A robot's round pedestal has a large service hatch in each curved side, through which fitters reach bolts and leads. Each hatch needs a removable cover. Angles are from the hatch's middle, heights from the lower edge of the curved wall.

- The wall is 539.5 mm high, 8 mm thick and 342 mm in outer radius, and runs 57° to each side.
- The hatch runs 35° to each side, from 60 to 479.5 mm.
- The wall is welded top and bottom, so leave the outermost 5 mm free.
- Cement and meal dust should stay out, and the cover should take a knock from a boot.
- It comes off perhaps twice a year, with one hand tool.
- 120 a year.

Nothing loads this cover but boots and dust, so 1.9 mm S235 sheet is enough once it is curved. It is laser-cut flat with its holes, then rolled to lie on the wall at 342 mm radius, and painted.

It runs 44° to each side and stops 8 mm short of the wall's top and bottom. That clears the welds and laps the hatch by 9°, some 54 mm, at the sides and by 52 mm above and below. The wide lap is what keeps dust out, as there is no gasket.

Twelve M6 button screws hold it: four up each side, about 165 mm apart so that the edge can't gape, and two each along top and bottom. The holes are 7 mm, a little over the usual clearance, since a rolled sheet never matches a rolled wall exactly.

CAD program (OpenSCAD, mm):

```openscad
// Pedestal cover.

$fn = 96;

T2 = 1.9;
T19 = 19.05;
T25 = 25.4;
PEDESTAL_R = 342;
PEDESTAL_TOP = 584;
WALL_HIGH = PEDESTAL_TOP - T25 - T19;
COVER_ANGLE = 44;
COVER_GAP = 8;
COVER_HOLE = 7;
COVER_SCREWS = concat(
    [for (a = [-40, 40]) for (z = [24, 186, 350, WALL_HIGH - 24]) [a, z]],
    [for (a = [-13, 13]) for (z = [24, WALL_HIGH - 24]) [a, z]]
);
BOW_FN = 720;
eps = 1;

module ring_section(bore, outside, high, z = 0) {
    translate([bore / 2, z])
        square([(outside - bore) / 2, high]);
}

// Places its children on the bow at each screw, with z pointing outwards.
module on_bow(radius) {
    for (screw = COVER_SCREWS)
        rotate([0, 0, screw[0]])
            translate([radius, 0, screw[1]])
                rotate([0, 90, 0])
                    children();
}

module pedestal_cover() {
    difference() {
        rotate([0, 0, -COVER_ANGLE])
            rotate_extrude(angle = 2 * COVER_ANGLE, $fn = BOW_FN)
                ring_section(2 * PEDESTAL_R, 2 * (PEDESTAL_R + T2), WALL_HIGH - 2 * COVER_GAP, COVER_GAP);
        on_bow(PEDESTAL_R - eps)
            cylinder(d = COVER_HOLE, h = T2 + 2 * eps);
    }
}

pedestal_cover();
```
